The motor that turns a robot arm on its base stands beside the axis. This gear takes its drive to the input of a hollow reducer, with cables passing through the middle. Heights are from the floor.

- Pinion: 26 teeth, module 1.5, 20° pressure angle, 97.5 mm from the axis, toothed from 226 to 244.
- Reduction wanted: 4 to 1.
- Motor torque 4 N·m, 12 at peak; this gear turns at 704 rpm, both ways.
- Reducer input: Ø94 flange with its top face at 218, six M5 threads on Ø82, 11 mm deep.
- Ball bearing 50 × 65 × 7 at 236 to 243, on a fixed Ø50 tube, steadies the gear. Only its outer ring may touch the gear.
- Room: Ø166, from 212 to 246.
- Play between the teeth shows at the tool, so about 0.16 mm in all is allowed.
- Runs in grease; 400 yearly.

Four to one from 26 teeth gives 104 teeth and a 156 mm pitch circle. The tips reach 159 mm, inside the 166 mm room. The teeth are 15 mm wide, and the pinion overlaps them at both ends.

At peak the tooth force is 12 / 0.0195 = 615 N, only about 60 MPa in bending. Wear on the flanks decides the material, so the gear is 16MnCr5, turned, hobbed and case-hardened. Each tooth is thinned by 0.08 mm, half the play allowed.

Both seats are ground after hardening so that the teeth run true. Below, a 3 mm deep Ø94 recess centres the gear on the reducer's flange. Above, a Ø65 seat takes the bearing with a light press. The 61 mm bore between them leaves a 2 mm shoulder under the outer ring and clears the tube by 5.5 mm. The six screw holes are counterbored 9 mm deep, so the heads stay below the top face.

CAD program (build123d, mm):

```python
"""J1 centre gear."""

import math
from types import SimpleNamespace as Sizes
from typing import NamedTuple
from build123d import *

X = Vector(1, 0, 0)
Z = Vector(0, 0, 1)
ADD = Mode.ADD
CUT = Mode.SUBTRACT
CLEAR = {3: 3.4, 4: 4.5, 5: 5.5, 6: 6.6, 8: 9, 10: 11}
COUNTERBORE = {3.4: 6.2, 4.5: 8, 5.5: 10, 6.6: 11, 9: 14.5}
PRESS = 0.01
LEAD = 0.5  # lead-in chamfer
RING_LEAD, RING_LEAD_ANGLE = 1.8, 30  # and where an O-ring passes: its mouth is larger than the ring
J1_WHEEL = Sizes(module=1.5, teeth=104, face=15, length=28, hub_d=102, top=243, pcd=82)
BACKLASH = 0.08
SLEEVE_D = 94
SLEEVE_Z = (196, 218)
GEAR_BEARING = (50, 65, 7)


def polar(r, angle):
    return r * math.cos(math.radians(angle)), r * math.sin(math.radians(angle))


def rise(run, angle):
    return run * math.tan(math.radians(angle))


def across(axis, h=0):
    """The plane square to an axis, h along it. Its x points up on an axis along X, else along X."""
    return Plane(axis.position + axis.direction * h, x_dir=Z if abs(axis.direction.X) > 0.9 else X, z_dir=axis.direction)


def facing(at, out):
    return across(Axis(at, out)).location


def outline(plane, points):
    """A closed sketch through points; a third number rounds that corner."""
    with BuildSketch() as sketch:
        with BuildLine():
            Polyline(*dict.fromkeys(p[:2] for p in points), close=True)
        make_face()
        for p in points:
            if len(p) > 2:
                fillet(sketch.vertices().sort_by_distance((p[0], p[1], 0))[0], p[2])
    return plane * sketch.sketch


def turned(axis, profile, mode=ADD):
    """Revolves a profile of (radius, height) about an axis."""
    radial = across(axis).x_dir
    revolve(outline(Plane(axis.position, x_dir=radial, z_dir=radial.cross(axis.direction)), profile), axis, mode=mode)


def rod(axis, d, a, b, mode=ADD):
    turned(axis, [(0, a), (d / 2, a), (d / 2, b), (0, b)], mode)


def bore(axis, d, mouth, floor, sealed=False):
    """A bore with a lead-in at its mouth; a long one if an O-ring seals in it."""
    length, angle = (RING_LEAD, RING_LEAD_ANGLE) if sealed else (LEAD, 45)
    turned(axis, [(0, mouth), (d / 2 + rise(length, angle), mouth), (d / 2, mouth + math.copysign(length, floor - mouth)), (d / 2, floor), (0, floor)], CUT)


def ring(place, pcd, angles):
    """Points on a bolt circle; a count gives even steps that start half a step round."""
    if isinstance(angles, int):
        angles = [(k + 0.5) * 360 / angles for k in range(angles)]
    return spots(place, [polar(pcd / 2, a) for a in angles])


def spots(place, points):
    return [(place * Pos(*p)).position for p in points]


def way(place, direction):
    return (place * Pos(direction)).position - place.position


class Holes(NamedTuple):
    """Like holes: their mouths, the way these face, diameter and depth."""

    at: list
    out: Vector
    d: float
    depth: float
    pitch: float = 0  # tapped
    through: bool = True
    sink: float = 0  # depth of a counterbore
    reamed: bool = False

    @property
    def drilled(self):
        return self.depth if self.through else self.depth + 3 * self.pitch + self.reamed

    @property
    def core(self):
        return round(self.d - self.pitch - 0.2 * self.reamed + 0.001, 1)

    def moved(self, place):
        return self._replace(at=spots(place, self.at), out=way(place, self.out))


def clear(at, out, m, depth, sink=0):
    return Holes([Vector(p) for p in at], out, CLEAR[m], depth, sink=sink)


def drill(*sets):
    for h in sets:
        steps = [(COUNTERBORE[h.d] / 2, h.sink)] if h.sink else []
        steps.append((h.d / 2, h.depth + 0.5 * h.through))
        if h.drilled > h.depth:
            steps.append((h.core / 2, h.drilled))
        tops = [-0.5] + [depth for _, depth in steps]
        with BuildPart(mode=Mode.PRIVATE) as tool:
            turned(Axis.Z, [(0, 0.5), *[(r, -z) for (r, end), top in zip(steps, tops) for z in (top, end)], (0, -tops[-1])])
        add([facing(p, h.out) * tool.part for p in h.at], mode=CUT)


def spur_teeth(gear, a, b):
    """An involute wheel from height a to b, with a tooth on +x."""
    pitch_r = gear.module * gear.teeth / 2
    root_r, tip_r, base_r = pitch_r - 1.25 * gear.module, pitch_r + gear.module, pitch_r * math.cos(math.radians(20))
    radii = [max(root_r, base_r) + (tip_r - max(root_r, base_r)) * f for f in (0, 0.4, 1)]
    flank = [(r, tooth_half_angle(r, pitch_r, gear.module, BACKLASH)) for r in radii]
    step, edges = 360 / gear.teeth, []
    for k in range(gear.teeth):
        up, down = ([polar(r, k * step + side * half) for r, half in flank] for side in (-1, 1))
        feet = [polar(root_r, k * step + angle) for angle in (-flank[0][1], flank[0][1], step - flank[0][1])]
        edges += [Edge.make_three_point_arc(*up), Edge.make_line(up[2], down[2]), Edge.make_three_point_arc(*down[::-1]), Edge.make_line(*feet[1:])]
        if base_r > root_r:
            edges += [Edge.make_line(feet[0], up[0]), Edge.make_line(down[0], feet[1])]
    extrude(Pos(0, 0, a) * Face(Wire(edges)), amount=b - a, dir=Z)


def tooth_half_angle(r, pitch_r, module, backlash):
    pressure = math.radians(20)
    roll = math.acos(min(pitch_r * math.cos(pressure) / r, 1))
    return math.degrees((math.pi * module / 2 - backlash) / (2 * pitch_r) + math.tan(pressure) - pressure - math.tan(roll) + roll)


J1_WHEEL_HOLES = clear(ring(Pos(0, 0, J1_WHEEL.top), J1_WHEEL.pcd, 6), Z, 5, J1_WHEEL.top - SLEEVE_Z[1], sink=9)
J1_WHEEL_BORE = 61

g = J1_WHEEL
with BuildPart() as gear:
    spur_teeth(g, g.top - g.face, g.top)
    rod(Axis.Z, g.hub_d, g.top - g.length, g.top)
    rod(Axis.Z, J1_WHEEL_BORE, g.top - g.length, g.top, CUT)
    bore(Axis.Z, SLEEVE_D, g.top - g.length, SLEEVE_Z[1])
    bore(Axis.Z, GEAR_BEARING[1] - PRESS, g.top, g.top - GEAR_BEARING[2])
    drill(J1_WHEEL_HOLES)

result = gear.part
```
